Design the dry box for one half of a pool robot, open downward onto a flat lid, for 5 m of water (0.05 MPa) and 4,000 a year. With x inward from the outside of its drive end, y from the centre line and z up from the mouth, it holds a gearmotor 60 mm square on an axis at z 36, face at x 4.4, peak 4.5 N m, whose seal housing has a 48 mm spigot and a 60 mm flange; an upright 62 mm pump motor at x 154, face at z 74, screwed on a 55 mm square, under a head with a 60 x 6 mm flange and a 40 mm neck that leaves through the roof; a board of 84 x 68 mm at x 236, z 27.6, screwed at 76 x 60; and an M16 socket at x 296, y 19. Four screws from below hold it at x -10 and 328, y ±66. Above z 13.5, from x -5 to 240, floats stand 51 mm either side of the centre line.

It must stay stiff and tight under steady pressure, so I mould it in glass-filled PP with 3.5 mm walls. The widest roof span is 77 mm: 0.05 × 77² ÷ (2 × 3.5²) = 12 MPa with its edges held. Where only board and socket lie beneath, the roof steps down from 88 to 44 mm.

The mouth has a groove 5.2 wide and 3 deep for a 4 mm O-ring, squeezed 25%. Eighteen screw bosses at most 49 mm apart, tied to the walls by ribs, keep the brim from lifting between screws. They end 13 mm up, under the floats.

Pads fill the gap between gearbox and end wall, and two ribs under the roof take the gearbox's torque. A thick collar round the pump's hole bears on the head's flange, so that the motor's screws clamp the head. The motor's posts end at z 74.3, 0.3 mm short of its face: level with it, they would stop the motor just as the flange meets the collar at z 80, and a small moulding error would leave the head loose. Posts for motor and board hang from the roof, and both are fitted from the open side. The shaft's hole needs one slide; the rest draws straight.

The part in build123d (millimetres):

```python
"""Motor box, drawn where it stands in the robot: the brief's x is 338.25 - X, its y is -Y and its z is Z - 100."""

from functools import cache
from math import radians, tan
from build123d import *

DRAFT = 1
RIB_DRAFT = 0.6
WALL_FILLET, RIB_FILLET, BOSS_FILLET = 1.5, 1.2, 1  # in the inside corners of mouldings
PILOT = {2.9: 2.3, 3.5: 2.8, 4.2: 3.4}  # for thread-forming screws
BOSS = {2.9: 6.5, 3.5: 8, 4.2: 9}
PUMP_X = 184
MIDDLE_T = 3
TUB_X0, TUB_X1 = MIDDLE_T / 2, 357
TUB_MID = (TUB_X0 + TUB_X1) / 2
DRIVE_Z = 136
BOX_L, BOX_W, BOX_R, BOX_WALL = 318, 84, 9, 3.5
BOX_X1 = TUB_MID + BOX_L / 2
BOX_Z, BOX_STEP_X, BOX_LOW_Z, BOX_TOP_Z = 100, 146, 144, 188
BRIM, BRIM_T, RIDGE = 14, 4.5, (6.5, 5.8)  # RIDGE: width and height of the brim over the groove
GROOVE_AT = -2.4
GROOVE_W = 5.2
GROOVE_H = 3
GROOVE_R = 1
LID_PITCH, LID_OUT, LID_BOSS_H, LID_RIB = 49, 9.5, 13, (2.8, 6.5)  # LID_OUT: from the box's wall to the screws
LID_END_Y, LID_XS = 24, [TUB_MID + LID_PITCH * k for k in range(-3, 4)]
LID_SCREWS = [(x, s * (BOX_W / 2 + LID_OUT)) for x in LID_XS for s in (1, -1)] + [(TUB_MID + e * (BOX_L / 2 + LID_OUT), s * LID_END_Y) for e in (1, -1) for s in (1, -1)]
BOX_FEET = [(TUB_MID + e * 169, s * 66) for e in (1, -1) for s in (1, -1)]
PORT_X = 42
PORT_Y = 19
PORT_D = 16
BOARD_X = 102
BOARD_Z = 127.6
BOARD_HOLES = (76, 60)
PUMP_Z = 174
PUMP_BOLTS = 55
PUMP_GAP = 0.3  # between the motor's face and its posts, so that the screws clamp the pump head against its collar
HEAD_T = 6
HEAD_NECK = (40, 16)
HEAD_PLAY = 0.2
GEAR_X = BOX_X1 - 4.4
GEAR_SIDE = 60
GEAR_L = 40
GLAND_D = 60
GLAND_SPIGOT = (48, BOX_X1 - GEAR_X)  # it passes the wall and bears on the gearbox, so that the screws clamp metal and the heat reaches the water


def slope(angle):
    return tan(radians(angle))


def rounded(length, width, radius, at=(0, 0)):
    with BuildSketch() as sketch:
        with Locations(at):
            RectangleRounded(length, width, radius) if radius else Rectangle(length, width)
    return sketch.face()


def drafted(face, z0, z1, draft=DRAFT):
    """The face at z0, narrowing toward z1."""
    with BuildPart() as part:
        extrude(face, amount=abs(z1 - z0), taper=draft)
    return Pos(Z=z0) * (part.part if z1 > z0 else part.part.mirror(Plane.XY))


def pocket(face, z0, z1, radius=RIB_FILLET, draft=RIB_DRAFT):
    """A cored room, open at z0, with a fillet round its floor at z1."""
    with BuildPart() as part:
        add(drafted(face, z0, z1, draft))
        fillet(part.faces().sort_by(Axis.Z)[-1 if z1 > z0 else 0].edges(), radius)
    return part.part


def turned(points):
    """A profile of radii and heights, revolved about Z."""
    with BuildPart() as part:
        with BuildSketch(Plane.XZ):
            Polygon(*points, align=None)
        revolve(axis=Axis.Z)
    return part.part


def post(d, z0, z1, draft=0):
    """A round of diameter d at z0 that narrows toward z1, or widens if the draft is negative."""
    return turned([(0, z0), (d / 2, z0), (d / 2 - abs(z1 - z0) * slope(draft), z1), (0, z1)])


def pilot(screw, z0, z1):
    """A cored hole for a thread-forming screw, open at z0."""
    return post(PILOT[screw] + 0.1, z0, z1, RIB_DRAFT)


def notches(shape):
    """The edges where two faces meet in a sharp inside corner."""
    first, found = {}, []
    for face in shape.faces():
        for edge in face.edges():
            normal = face.normal_at(edge @ 0.5)
            if edge in first and normal.cross(edge % 0.5).dot(first[edge]) > 0.1 and normal.get_angle(first[edge]) > 30:
                found.append(edge)
            first[edge] = normal
    return ShapeList(found)


def bar(face, x0, x1):
    """A section of y and z, run along X."""
    return Solid.extrude(Plane.YZ.offset(x0) * face, (x1 - x0, 0, 0))


def across(x, y=0, z=0):
    """A place with its Z along the box's length, its X across the box and its Y up."""
    return Plane((x, y, z), x_dir=(0, 1, 0), z_dir=(1, 0, 0)).location


ENDS = (1, -1)  # the two ways along an axis


def box_plan(out, radius=None):
    """The motor box's outline at its mouth, grown all round."""
    return rounded(BOX_L + 2 * out, BOX_W + 2 * out, radius or BOX_R + out, (TUB_MID, 0))


@cache
def box_body(inset):
    with BuildPart() as part:
        add(drafted(box_plan(-inset), BOX_Z - bool(inset), BOX_TOP_Z - inset, RIB_DRAFT))
        add(pocket(rounded(200, 200, 5 + inset, (BOX_STEP_X + inset - 99, 0)), BOX_TOP_Z + 1, BOX_LOW_Z - inset, WALL_FILLET + inset, DRAFT), mode=Mode.SUBTRACT)
        fillet(part.edges().group_by(Axis.Z)[-1].sort_by(Axis.X)[0], 6 - inset)
        fillet(part.faces().sort_by(Axis.Z)[-1].edges().sort_by(Axis.X)[-1], 5 - inset)
    return part.part


PUMP_EARS = [(PUMP_X + sx * PUMP_BOLTS / 2, sy * PUMP_BOLTS / 2) for sx in ENDS for sy in ENDS]
BOARD_POSTS = [(BOARD_X + sx * BOARD_HOLES[0] / 2, sy * BOARD_HOLES[1] / 2) for sx in ENDS for sy in ENDS]
PORT = Pos(PORT_X, -PORT_Y, BOX_LOW_Z)


def shaft_hole():
    return across(GEAR_X, 0, DRIVE_Z) * post(GLAND_SPIGOT[0] + 0.3, -1, 6)


roof, low_roof = BOX_TOP_Z - BOX_WALL, BOX_LOW_Z - BOX_WALL
with BuildPart() as part:
    add(box_body(0))
    add(drafted(box_plan(BRIM, 6), BOX_Z, BOX_Z + BRIM_T))
    add(drafted(box_plan(RIDGE[0]), BOX_Z, BOX_Z + RIDGE[1]))
    fillet(notches(part.part).group_by(Axis.Z)[0], BOSS_FILLET)
    for x in {x for x, _ in BOX_FEET}:
        add(drafted(rounded(BOSS[4.2] + 0.6, 2 * BOX_FEET[0][1] + BOSS[4.2] + 0.6, BOSS[4.2] / 2, (x, 0)), BOX_Z, BOX_Z + BRIM_T))
    with Locations(*BOX_FEET):
        add(post(BOSS[4.2], BOX_Z + 1, BOX_Z + 17, RIB_DRAFT))
    with Locations(*LID_SCREWS):
        add(post(BOSS[3.5], BOX_Z + 1, BOX_Z + LID_BOSS_H, RIB_DRAFT))
    for x in LID_XS:
        add(drafted(rounded(LID_RIB[0], BOX_W + 14, 0, (x, 0)), BOX_Z + 1, BOX_LOW_Z - 8, RIB_DRAFT))
    for side in ENDS:
        add(drafted(rounded(BOX_L + 14, LID_RIB[0], 0, (TUB_MID, side * LID_END_Y)), BOX_Z + 1, BOX_Z + LID_BOSS_H, RIB_DRAFT))
    at_wall = lambda edge: box_plan(0.5).is_inside(((edge @ 0.5).X, (edge @ 0.5).Y))
    fillet([edge for edge in notches(part.part) if at_wall(edge) or edge.length > LID_RIB[0] + 1 and edge.center().Z > BOX_Z + BRIM_T + 1], BOSS_FILLET)
    add(bar(rounded(GLAND_D + 2, GLAND_D + 8, 0, (0, DRIVE_Z - 2)), BOX_X1 - 2, BOX_X1))
    add(box_body(BOX_WALL), mode=Mode.SUBTRACT)
    with Locations(*PUMP_EARS):
        add(post(BOSS[3.5], PUMP_Z + PUMP_GAP, roof + 1, -RIB_DRAFT))
    with Locations(*BOARD_POSTS):
        add(post(BOSS[2.9], BOARD_Z, low_roof + 1, -RIB_DRAFT))
    seat, mouth = (HEAD_NECK[0] + HEAD_PLAY) / 2, PUMP_Z + HEAD_T
    add(Pos(X=PUMP_X) * post(2 * (seat + BOX_WALL), mouth, roof + 1, -DRAFT))
    for side in ENDS:  # two ribs over the gearbox take its torque
        add(drafted(rounded(GEAR_L - 6, 3.2, 0, (GEAR_X - GEAR_L / 2 + 4, side * (GEAR_SIDE / 2 - 7.5))), roof + 1, DRIVE_Z + GEAR_SIDE / 2 + 0.1, RIB_DRAFT))
    fillet([edge for edge in notches(part.part) if any(abs(edge.center().Z - z) < 0.01 for z in (roof, low_roof))], BOSS_FILLET)
    for side in ENDS:  # pads between the gearbox's face and the wall
        low = DRIVE_Z - GEAR_SIDE / 2
        add(bar(rounded(9, roof + 1 - low, 0, (side * 25, (roof + 1 + low) / 2)), GEAR_X, BOX_X1 - 1))
    add(pocket(box_plan(GROOVE_AT + GROOVE_W) - box_plan(GROOVE_AT), BOX_Z, BOX_Z + GROOVE_H, GROOVE_R, 0), mode=Mode.SUBTRACT)
    with Locations(*BOX_FEET):
        add(pilot(4.2, BOX_Z, BOX_Z + 14.5), mode=Mode.SUBTRACT)
    with Locations(*LID_SCREWS):
        add(pilot(3.5, BOX_Z, BOX_Z + LID_BOSS_H - 2), mode=Mode.SUBTRACT)
    with Locations(*PUMP_EARS):
        add(pilot(3.5, PUMP_Z, roof + 0.8), mode=Mode.SUBTRACT)
    with Locations(*BOARD_POSTS):
        add(pilot(2.9, BOARD_Z, low_roof), mode=Mode.SUBTRACT)
    with Locations((PUMP_X, 0)):
        add(turned([(0, mouth), (seat + 0.7, mouth), (seat, mouth + 1.6), (seat, BOX_TOP_Z), (0, BOX_TOP_Z)]), mode=Mode.SUBTRACT)
    add([PORT * post(PORT_D + 0.3, 1, -BOX_WALL - 1), shaft_hole()], mode=Mode.SUBTRACT)

result = part.part
```
